An underwater inspection vehicle hangs from two sealed buoyancy tubes, 200 a year, each of which must displace at least 0.9 litre in fresh water at 70 m (0.69 MPa) and survive a 1.05 MPa proof test. Each lies in cradles cut for a 63 mm outside diameter, is held there by two pads and a liner bonded to its outside, and is closed by bonded caps with spigots 53.5 mm in diameter and 12 mm long. Measured from the tube's axis and its front end, a block's flat side stands 32.5 mm inboard from 155 mm aft to the tail and needs 2 mm of clearance, and a vertical duct, about 58 mm across at this height, has its axis 64.5 mm inboard and 116 mm aft and needs 5 mm.

Standard 63 x 4.7 PVC pipe fits the cradles as bought, and its 53.6 mm bore leaves 0.1 mm for the caps' adhesive. At 300 mm long it displaces 0.93 litre. The lathe faces it, trues the bore and breaks the bore's edges by 0.5 mm for the spigots. The tail's outer edge gets a 2 mm chamfer.

A plain pipe would stand only 1 mm from the block and 4.3 mm from the duct. I mill 1.5 mm off the inboard side: a flat along the block and a short scallop beside the duct, both run out at 60 mm radius so there is no step in the wall. The gaps become 2.5 mm and just over 5.

The wall left is 3.2 mm. Direct stress at 70 m is 0.69 × 31.5 / 3.2 = 6.8 MPa, and bending in the thinned strip roughly doubles it, which PVC carries. The proof test raises that to about 21 MPa, under half of PVC's yield of some 50 MPa. Outside pressure can also buckle the tube: the full wall would collapse at 2 × 3000 / 0.86 × (4.7 / 58.3)³ = 3.7 MPa, and the thinned strip, a tenth of the girth, takes about a fifth off that. The 2.9 MPa left is well above the 1.05 MPa of the test. Paint makes the tube yellow; the lands for the pads and the liner are masked, so that the adhesive grips PVC and not paint.

The part in build123d (millimetres):

```python
"""Float tube."""

from build123d import *

LEAD_IN = 0.5
FLOAT_D, FLOAT_WALL, FLOAT_L = 63, 4.7, 300
FLOAT_R, FLOAT_BORE = FLOAT_D / 2, FLOAT_D - 2 * FLOAT_WALL
FLOAT_Y = -130
FLOAT_RELIEF, RELIEF_R, RELIEF_Y, TAIL_CHAMFER = 1.5, 60, 26, 2  # flat along the block, scallop beside the duct
HEAVE_Y = -14


def half_section(*corners):
    """The half section of a round piece, from (radius, z) corners."""
    with BuildSketch(Plane.XZ) as section:
        with BuildLine():
            Polyline(*corners, close=True)
        make_face()
    return section.sketch


r, bore = FLOAT_R, FLOAT_BORE / 2
with BuildPart() as tube:
    revolve(half_section((bore + LEAD_IN, 0), (r, 0), (r, FLOAT_L - TAIL_CHAMFER), (r - TAIL_CHAMFER, FLOAT_L),
                         (bore + LEAD_IN, FLOAT_L), (bore, FLOAT_L - LEAD_IN), (bore, LEAD_IN)), Axis.Z)
    with BuildSketch(Plane.XZ):
        inboard = FLOAT_RELIEF - r - RELIEF_R
        with Locations((inboard, HEAVE_Y - FLOAT_Y)):
            Circle(RELIEF_R)
        with Locations((inboard, RELIEF_Y - FLOAT_Y + FLOAT_L / 2)):
            SlotCenterToCenter(FLOAT_L, 2 * RELIEF_R, rotation=90)
    extrude(amount=r, both=True, mode=Mode.SUBTRACT)

result = tube.part
```
